Each shell of a clamshell grab swings on two 110 mm pins. We need the piece that holds the pin's bushes in the shell's arm.
- Datum: the inner face of the fork that straddles the arm. The opposite fork face is at 130 mm.
- The arm, 30 mm plate, lies from 50 to 80 mm; its hole can be cut to suit.
- A gear segment lies from 10 to 50 mm, around the same axis, with its tooth roots at 165 mm radius.
- Two bronze bushes press in from the ends: 130.09 mm outside for a 130 mm seat, 45 mm long including a 4 mm flange.
- Leave 6 mm between each flange and the fork.
- Load 230 kN across the axis, swing 70 degrees, greased through the pin.
- 160 a year, outdoors, in dust.

The length follows from the fork: 130 less two flanges of 4 mm and two gaps of 6 mm leaves 110 mm. The bushes fill 41 mm from each end, and the 28 mm between them is a grease chamber fed by the pin. Pressure on the bushes is 230 kN / (110 x 90 mm) = 23 MPa.

I make it a plain sleeve, 180 mm outside, turned from hollow bar. That leaves a 25 mm wall round the bushes, and 75 mm out to the gear's tooth roots. S355 welds readily to the arm. Welding will pull the bore out of line with the shell's other boss, so the 130 mm seat is finished afterwards by honing both in one pass. The model shows it honed; it is first turned to 129.2 mm, which leaves the hone 0.4 mm a side. A 1 mm lead-in at each mouth starts the bushes straight.

The model, in build123d:

```python
"""Hinge boss, with its seat as honed. z = 0 is the end at the gear, 10 mm from the datum on the fork; z runs toward the opposite fork face."""

from build123d import *

MAIN_SEAT_D = 130
BOSS_D = 180
BOSS_L = 110


def half_section(*points):
    """A turned piece's section from (diameter, z)."""
    with BuildSketch(Plane.XZ) as section:
        Polygon(*[(d / 2, z) for d, z in points], align=None)
    return section.sketch


d = BOSS_D
bore = MAIN_SEAT_D
length = BOSS_L
lead = 1

with BuildPart() as part:
    revolve(half_section((bore + 2 * lead, 0), (d - 2 * lead, 0), (d, lead), (d, length - lead), (d - 2 * lead, length), (bore + 2 * lead, length),
                         (bore, length - lead), (bore, lead)), Axis.Z)

result = part.part
```
